This is the upper part of the dry block in a pool-cleaning robot, 20,000 a year, under 0.3 bar of chlorinated water. From the centre of its flat lower sealing face (x fore and aft, y across, z up), a cover closes it on a seal line 76 by 263 mm, with screws at x ±44.5 and y 0, ±56 and ±112, and it stands on chassis bosses at x ±55, y ±129, z 0. Inside are an upright pump motor, 60 by 85 mm, front face at z 89, whose 8 mm shaft leaves through two 22 by 7 mm seals from z 94; a 36 by 82 mm gear motor along y at z 22, front face at y −121, whose shaft leaves through a 16 by 5 mm bearing from y −129 and a 16 by 7 mm seal, with 100 N of gear force 21.5 mm outside the bearing's middle; and an M16 cable socket in the roof at y 116. Screws from below hold the pump motor's carrier at x −26, y −32 and x 26, y 32, z 30, the gear motor's carrier at x ±26, y −110, z 31, and a circuit board at x ±26, y 47 and 97, z 33. An outlet tower stands on top at x ±26, y ±47, z 56.

The housing has to stay stiff and tight under water, so I mould it in glass-filled polypropylene, which takes up almost no water. Walls are 2.5 mm. A roof strip 69 mm wide, held at both edges, sees 0.03 × 69² / (2 × 2.5²) = 11 MPa at full depth.

It is open at the bottom, so both motors and all their screws go in from one side. The roof lies only 46 mm above the sealing face; a round dome rises from it over the tall pump motor and ends in the seat for its two seals.

One side core forms the bore for the gear motor's bearing and seal, so both share one axis. That bore has no draft and is 0.08 mm under the bearing's size, to hold it by its press. A rib under the roof steadies the motor's tail. Bosses hang from the roof for motors and board, so no screw goes through it.

CAD program (FreeCAD, mm):

```python
"""Motor housing. Open at the bottom; the pump motor stands in its dome, and both shafts leave through lip seals.
One bore takes the traction shaft's seal and the ball bearing behind it, which carries the pinion's force.
The sealing face lies at z = 38 here, so all heights are 38 mm more than in the brief."""

import math
import FreeCAD as App
import Part
from FreeCAD import Vector

WALL, DRAFT, LEAST_DRAFT = 2.5, 1, 0.6
BIG_CLEAR = 4.3
SMALL_PILOT = 2.3
SMALL_BOSS = 6.8
SHAFT_D = 8
MOTOR_AT = (0, 60)
BLOCK_X = 37
BLOCK_Y = 130.5
SEAL_Z = 38
BLOCK_ROOF = 84
FLANGE = 4
FLANGE_X, FLANGE_Y = 48.5, 138.5
BLOCK_SCREWS = [(s * 44.5, y) for s in (1, -1) for y in (-112, -56, 0, 56, 112)]
BLOCK_EARS = [(sx * 55, sy * 129) for sx in (1, -1) for sy in (1, -1)]
PUMP_D = 60
PUMP_FACE = 127
PUMP_POSTS, POST_TOP = [(-26, -32), (26, 32)], 68
TRACTION_D = 36
CARRIER_EARS, CARRIER_Z = [(s * 26, -110) for s in (1, -1)], 69
PILOT_D, SEAL_D, SEAL_WIDE, PUMP_SEAL_Z = 22, 22, 7, 132
BEARING_D, BEARING_WIDE, BEARING_PRESS, BEARING_Y, SADDLE_Y = 16, 5, 0.08, 129, -46  # the seat of a 688 ball bearing
TRACTION_SEAL_Y = BEARING_Y + BEARING_WIDE + 0.3
BOARD_Y = 72
BOARD_Z = 71
BOARD_HOLES = [(sx * 26, sy * 25) for sx in (1, -1) for sy in (1, -1)]
BLOCK_PORT, PORT_D = (0, 116), 16.3
TOWER_FOOT = 94
TOWER_EARS = [(sx * 26, sy * 47) for sx in (1, -1) for sy in (1, -1)]
SIDE = App.Placement(Vector(0, 0, 0), App.Rotation(Vector(1, 0, 0), 90))


def outline(points, inset=0.0, z=0.0):
    """A closed wire at height z through corners (u, v) or (u, v, radius), moved inward by inset."""
    area = sum(a[0] * b[1] - b[0] * a[1] for a, b in zip(points, [*points[1:], points[0]]))
    points = list(points if area > 0 else points[::-1])
    spots, corners = [Vector(p[0], p[1], z) for p in points], []
    for k, p in enumerate(points):
        come = (spots[k] - spots[k - 1]).normalize()
        go = (spots[(k + 1) % len(spots)] - spots[k]).normalize()
        turn = math.atan2(come.cross(go).z, come.dot(go))
        inward = Vector(-come.y - go.y, come.x + go.x, 0).normalize()
        tip = spots[k] + inward * (inset / math.cos(turn / 2))
        if len(p) > 2 and p[2]:
            r = max(p[2] - math.copysign(1, turn) * inset, 0.3)
            leg = r * abs(math.tan(turn / 2))
            corners.append((tip - come * leg, tip + inward * math.copysign(r / math.cos(turn / 2) - r, turn), tip + go * leg))
        else:
            corners.append((tip,))
    edges = []
    for corner, following in zip(corners, [*corners[1:], corners[0]]):
        if len(corner) > 1:
            edges.append(Part.Arc(*corner).toShape())
        edges.append(Part.LineSegment(corner[-1], following[0]).toShape())
    return Part.Wire(edges)


def rect(u0, u1, v0, v1, r=0):
    return [(u0, v0, r), (u1, v0, r), (u1, v1, r), (u0, v1, r)]


def slope(degrees):
    return math.tan(math.radians(degrees))


def prism(points, start, end, draft=0.0, inset=0.0):
    """The outline extruded from height start to height end; it narrows on the way by the draft."""
    first = outline(points, inset, start)
    if not draft:
        return Part.Face(first).extrude(Vector(0, 0, end - start))
    last = outline(points, inset + abs(end - start) * slope(draft), end)
    return Part.makeLoft([first, last], True, True)


def peg(at, d, start, end, draft=0.0, on=App.Placement()):
    """A round boss or hole, d across at start; it narrows toward end by the draft."""
    foot = on.multVec(Vector(at[0], at[1], start))
    way = on.Rotation.multVec(Vector(0, 0, math.copysign(1, end - start)))
    high = abs(end - start)
    if draft:
        return Part.makeCone(d / 2, d / 2 - high * slope(draft), high, foot, way)
    return Part.makeCylinder(d / 2, high, foot, way)


def bore(at, d, mouth, end, lead=0.5):
    """A cored hole, d across under the lead-in chamfer at its mouth; it narrows by the least draft."""
    way, r = math.copysign(1, end - mouth), d / 2
    hole = turned([(0, mouth), (r + lead, mouth), (r, mouth + way * lead), (r - abs(end - mouth) * slope(LEAST_DRAFT), end), (0, end)])
    return hole.translated(Vector(at[0], at[1], 0))


def turned(profile):
    """A profile of (radius, height) corners, revolved about Z."""
    face = Part.Face(outline(profile))
    face.Placement = SIDE
    return face.revolve(Vector(0, 0, 0), Vector(0, 0, 1), 360)


BLOCK_PLAN = rect(-BLOCK_X, BLOCK_X, -BLOCK_Y, BLOCK_Y, 12)
FLANGE_PLAN = rect(-FLANGE_X, FLANGE_X, -FLANGE_Y, FLANGE_Y, 14)
DOME_R, DOME_TOP, SEAL_TOP = PUMP_D / 2 + 0.2 + WALL, PUMP_FACE + 3, PUMP_SEAL_Z + 2 * SEAL_WIDE + 0.5
CEILING = BLOCK_ROOF - WALL


def saddle(root, end):
    """A rib of housing or cover that holds the traction motor's tail."""
    rib = prism(rect(-20, 20, SADDLE_Y - 0.8, SADDLE_Y + 0.8), end, root, -LEAST_DRAFT)
    return rib.cut(peg(MOTOR_AT, TRACTION_D - 0.14, -SADDLE_Y - 5, -SADDLE_Y + 5, on=SIDE))


mouth = TRACTION_SEAL_Y + SEAL_WIDE + 0.5
housing = prism(BLOCK_PLAN, SEAL_Z, BLOCK_ROOF, LEAST_DRAFT)
housing = housing.multiFuse([
    prism(FLANGE_PLAN, SEAL_Z, SEAL_Z + FLANGE, 2),
    *[prism(rect(x - math.copysign(12, x), x + math.copysign(5, x), y - 6, y + 6, 4), SEAL_Z, SEAL_Z + 3) for x, y in BLOCK_EARS],
    turned([(0, CEILING), (DOME_R + 0.8, CEILING), (DOME_R, DOME_TOP, 5), (SEAL_D / 2 + 3.2, DOME_TOP), (SEAL_D / 2 + 3, SEAL_TOP), (0, SEAL_TOP)]),
    peg(MOTOR_AT, BEARING_D + 6.4, BLOCK_Y - 2, mouth, DRAFT, SIDE),
    *[peg(at, SMALL_BOSS, SEAL_Z + 1, SEAL_Z + 13, LEAST_DRAFT) for at in BLOCK_SCREWS],
    *[peg(at, SMALL_BOSS + 0.4, BLOCK_ROOF - 1, TOWER_FOOT, DRAFT) for at in TOWER_EARS],
]).removeSplitter()
housing = housing.cut([
    prism(BLOCK_PLAN, SEAL_Z, CEILING, LEAST_DRAFT, WALL),
    turned([(0, CEILING - 1), (PUMP_D / 2 + 1, CEILING - 1), (PUMP_D / 2 + 0.2, PUMP_FACE, 1), (PILOT_D / 2 + 0.1, PUMP_FACE), (PILOT_D / 2 + 0.1, PUMP_FACE + 2.7), (0, PUMP_FACE + 2.7)]),
])
inner = [*[(at, POST_TOP) for at in PUMP_POSTS], *[(at, CARRIER_Z) for at in CARRIER_EARS], *[((x, BOARD_Y + y), BOARD_Z) for x, y in BOARD_HOLES]]
housing = housing.multiFuse([
    saddle(CEILING + 1, MOTOR_AT[1] + 8),
    *[peg(at, SMALL_BOSS, CEILING + 1, low, LEAST_DRAFT) for at, low in inner],
]).removeSplitter()
housing = housing.cut([
    *[bore(at, SMALL_PILOT, low, CEILING) for at, low in inner],
    *[bore(at, SMALL_PILOT, SEAL_Z, SEAL_Z + 11.5) for at in BLOCK_SCREWS],
    *[bore(at, SMALL_PILOT, TOWER_FOOT, BLOCK_ROOF) for at in TOWER_EARS],
    *[peg(at, BIG_CLEAR, SEAL_Z, SEAL_Z + 5) for at in BLOCK_EARS],
    bore((0, 0), SEAL_D, SEAL_TOP, PUMP_SEAL_Z),
    peg((0, 0), SHAFT_D + 3, PUMP_FACE, SEAL_TOP),
    peg(BLOCK_PORT, PORT_D, CEILING - 1, BLOCK_ROOF + 2),
    peg(MOTOR_AT, BEARING_D - BEARING_PRESS, mouth, BEARING_Y, on=SIDE),
    peg(MOTOR_AT, BEARING_D + 1, mouth, mouth - 0.6, 45, SIDE),
    peg(MOTOR_AT, BEARING_D - 3, BLOCK_Y - 4.5, BLOCK_Y, on=SIDE),
])

result = housing.removeSplitter()
Part.show(result)
```
